Last gear and output shaft of a model servo, in one rotating part. Heights in mm from the lower bearing's underside.
- Ball bearings 6 × 10 × 3 at 0 to 3 and 13.1 to 16.1; inner rings 7.1 outside. The shaft must slide out by hand.
- Driven at 2.75:1 by a hardened 12-tooth pinion, module 0.5, shift +0.45, centres 11.45, teeth from 6.5 to 10.5.
- That pinion's wheel, Ø15.4, turns at 10.5 to 12.7.
- Room across the case: 17.9.
- Arm: 25-tooth V spline, 5.9 across, 4 long, ending at 22.1; M3 screw.
- A 2 mm steel stop pin at radius 6.0 reaches 12.4.
- A sensor coupler, 4.28 × 3.08 × 2.4, is pressed into the foot, long side toward the stop pin.
- Stall 0.98 N m, with 98 N sideways at the tip; 83 rpm.
- Greased. 50,000 a year, at low cost.

Wheel and shaft are one piece of brass C360, so no joint has to carry 0.98 N m. Brass turns, hobs and broaches quickly and runs well on the steel pinion.

- 33 teeth of module 0.5 give 2.75:1 and 17.5 mm across, about all the case allows. At 119 N on 3.7 mm of shared width the root sees about 174 MPa, acceptable for short stalls.
- The journals are 5.99 mm and slide into both bearings. The spline, at 5.9 mm, passes through the upper one.
- A 7.0 mm collar bears on the inner rings only, with 0.2 mm of end play, and clears the wheel beside it by 0.24 mm.
- Under the spline a 5.1 mm neck lets the broach run out. With the M3 thread inside, it sees about 43 MPa in torsion and 39 MPa in bending.
- The foot has a broached socket of 4.2 × 3.0 mm, tight on the coupler, with a drilled hole beyond it for chips.

CAD program (FreeCAD, mm):

```python
"""Output gear. It stands with its foot at z = 0, the lower bearing's underside; the constants ending in _Z count from the case's upper seam, 4.8 above that."""

import math
import FreeCAD as App
import Part
from FreeCAD import Vector


class Gear:
    def __init__(self, teeth, module, shift, backlash, pressure_angle=20):
        self.teeth = teeth
        self.module = module
        self.shift = shift
        self.backlash = backlash
        self.pressure_angle = pressure_angle


class Bearing:
    def __init__(self, bore, outside, width, ring):
        self.bore = bore
        self.outside = outside
        self.width = width
        self.ring = ring


DRAFT = 1.0
BACKLASH = 0.03  # off each tooth
CLOSE_BACKLASH = 0.015  # in the last two meshes, which set the play of the arm
OUTPUT_WHEEL = Gear(33, 0.5, -0.03, CLOSE_BACKLASH)
EDGE_R = 0.2
DECK_Z = -1.8
PIN_TIGHT = 0.02
BREAK = 0.1
LEAD_IN = 0.3
SPLINE_TEETH = 25  # 25T servo spline, V serration
SPLINE_D = 5.9
SPLINE_ROOT = 5.35
SPLINE_ROOT_LAND = 0.12
SPLINE_ANGLE = 80  # between the flanks of a groove
SPLINE_L = 4.0
SPLINE_CHAMFER = 0.5
TIP_Z = 17.3
HORN_THREAD = 3.0  # M3, for the arm's screw
HORN_COUNTERSINK = 3.4
HORN_TAP_DRILL = 2.5
HORN_THREAD_L = 5.0
HORN_HOLE_L = 6.6
NECK_D = 5.1
NECK_L = 0.6
COLLAR_D = 7.0
OUTPUT_Z = 1.6
OUTPUT_T = 3.8
BEARING = Bearing(6, 10, 3, 0.55)
UPPER_BEARING_Z = 8.3
LOWER_BEARING_Z = DECK_Z - BEARING.width  # the output gear's foot stands here too
BEARING_PLAY = 0.2  # along the shaft
JOURNAL_D = BEARING.bore - 0.01  # g6: the shaft slides into both inner rings, so no fitting force goes through the balls
COUPLER = (4.2, 3.0, 0.9)  # long, wide, corner: oblong, so that its slot can only lie in line with the stop pin
COUPLER_L = 2.4
CHIP_ROOM = 2.5
STOP_PIN_D = 2.0
STOP_PIN_R = 6.0
DRILL_POINT = 118
Z_AXIS = Vector(0, 0, 1)


def lean(height, angle=DRAFT):
    return height * math.tan(math.radians(angle))


def tip_d(gear):
    return gear.module * (gear.teeth + 2 + 2 * gear.shift)


def root_d(gear):
    return gear.module * (gear.teeth - 2.5 + 2 * gear.shift)


def drill_point(d):
    return d / 2 / math.tan(math.radians(DRILL_POINT / 2))


def half_tooth(gear, r):
    """Half the angle that an involute tooth takes at radius r."""
    pressure = math.radians(gear.pressure_angle)
    pitch_r = gear.module * gear.teeth / 2
    thickness = gear.module * (math.pi / 2 + 2 * gear.shift * math.tan(pressure)) - gear.backlash
    here = math.acos(min(1, pitch_r * math.cos(pressure) / r))
    return thickness / 2 / pitch_r + math.tan(pressure) - pressure - (math.tan(here) - here)


def polar(r, angle):
    return Vector(r * math.cos(angle), r * math.sin(angle), 0)


def toothed(gear, outside=None, inside=None):
    """A gear's outline between two diameters, with a tooth on +x."""
    tip, root = (outside or tip_d(gear)) / 2, (inside or root_d(gear)) / 2
    pitch = 2 * math.pi / gear.teeth
    rising, falling = [[polar(r, side * half_tooth(gear, r)) for r in (root, (root + tip) / 2, tip)] for side in (-1, 1)]
    tooth = [
        Part.Arc(*rising).toShape(),
        Part.Arc(rising[-1], Vector(tip, 0, 0), falling[-1]).toShape(),
        Part.Arc(*falling[::-1]).toShape(),
        Part.Arc(falling[0], polar(root, pitch / 2), polar(root, pitch - half_tooth(gear, root))).toShape(),
    ]
    edges = [edge.rotated(Vector(), Z_AXIS, i * 360 / gear.teeth) for i in range(gear.teeth) for edge in tooth]
    return Part.Face(Part.Wire(edges))


def turned(points):
    """A round piece, from the (diameter, height) points of its half section."""
    section = [Vector(d / 2, 0, z) for d, z in points]
    return Part.Face(Part.makePolygon(section + section[:1])).revolve(Vector(), Z_AXIS, 360)


def output_outside():
    """The output gear's blank from its foot up to its tip, as (diameter, height above the foot)."""
    wheel, wheel_top = tip_d(OUTPUT_WHEEL), OUTPUT_Z + OUTPUT_T
    collar_top, neck_top = UPPER_BEARING_Z - BEARING_PLAY, TIP_Z - SPLINE_L
    journal_top = neck_top - NECK_L
    points = [(JOURNAL_D - 2 * LEAD_IN, LOWER_BEARING_Z), (JOURNAL_D, LOWER_BEARING_Z + LEAD_IN), (JOURNAL_D, DECK_Z), (COLLAR_D, DECK_Z), (COLLAR_D, OUTPUT_Z),
              (wheel - 2 * EDGE_R, OUTPUT_Z), (wheel, OUTPUT_Z + EDGE_R), (wheel, wheel_top - EDGE_R), (wheel - 2 * EDGE_R, wheel_top),
              (COLLAR_D, wheel_top), (COLLAR_D, collar_top), (JOURNAL_D, collar_top), (JOURNAL_D, journal_top - LEAD_IN), (JOURNAL_D - 2 * BREAK, journal_top),
              (NECK_D, journal_top), (NECK_D, neck_top), (SPLINE_D, neck_top), (SPLINE_D, TIP_Z - SPLINE_CHAMFER), (SPLINE_D - 2 * SPLINE_CHAMFER, TIP_Z)]
    return [(d, z - LOWER_BEARING_Z) for d, z in points]


def spline_groove():
    """The corners of the V groove on +x, from just outside the spline down to its root and out again."""
    root, mouth = SPLINE_ROOT / 2, (SPLINE_D + BREAK) / 2
    narrow = SPLINE_ROOT_LAND / 2
    wide = narrow + lean(mouth - root, SPLINE_ANGLE / 2)
    return [(mouth, -wide), (root, -narrow), (root, narrow), (mouth, wide)]


tip, wheel_z = TIP_Z - LOWER_BEARING_Z, OUTPUT_Z - LOWER_BEARING_Z
pilot, pilot_end, hole_end = COUPLER[1], COUPLER_L + CHIP_ROOM, tip - HORN_HOLE_L
gear = turned([*output_outside(), (HORN_COUNTERSINK, tip), (HORN_THREAD, tip - (HORN_COUNTERSINK - HORN_THREAD) / 2), (HORN_THREAD, tip - HORN_THREAD_L),
               (HORN_TAP_DRILL, tip - HORN_THREAD_L), (HORN_TAP_DRILL, hole_end), (0, hole_end - drill_point(HORN_TAP_DRILL)),
               (0, pilot_end + drill_point(pilot)), (pilot, pilot_end), (pilot, LEAD_IN), (pilot + 2 * LEAD_IN, 0)])

teeth = toothed(OUTPUT_WHEEL, tip_d(OUTPUT_WHEEL) + BACKLASH).extrude(Vector(0, 0, OUTPUT_T)).translated(Vector(0, 0, wheel_z))
gaps = Part.makeCylinder(tip_d(OUTPUT_WHEEL), OUTPUT_T, Vector(0, 0, wheel_z)).cut(teeth)
gear = gear.cut(gaps)

corners = [Vector(x, y, tip - SPLINE_L) for x, y in spline_groove()]
groove = Part.Face(Part.makePolygon(corners + corners[:1])).extrude(Vector(0, 0, SPLINE_L))
gear = gear.cut([groove.rotated(Vector(), Z_AXIS, i * 360 / SPLINE_TEETH) for i in range(SPLINE_TEETH)])

long, wide, corner = COUPLER
slot = Part.makeBox(long, wide, COUPLER_L, Vector(-long / 2, -wide / 2, 0))
slot = slot.makeFillet(corner, [e for e in slot.Edges if e.BoundBox.ZLength > COUPLER_L / 2])
gear = gear.cut(slot)

gear = gear.cut(Part.makeCylinder((STOP_PIN_D - PIN_TIGHT) / 2, OUTPUT_T, Vector(-STOP_PIN_R, 0, wheel_z)))

result = gear.removeSplitter()
Part.show(result)
```
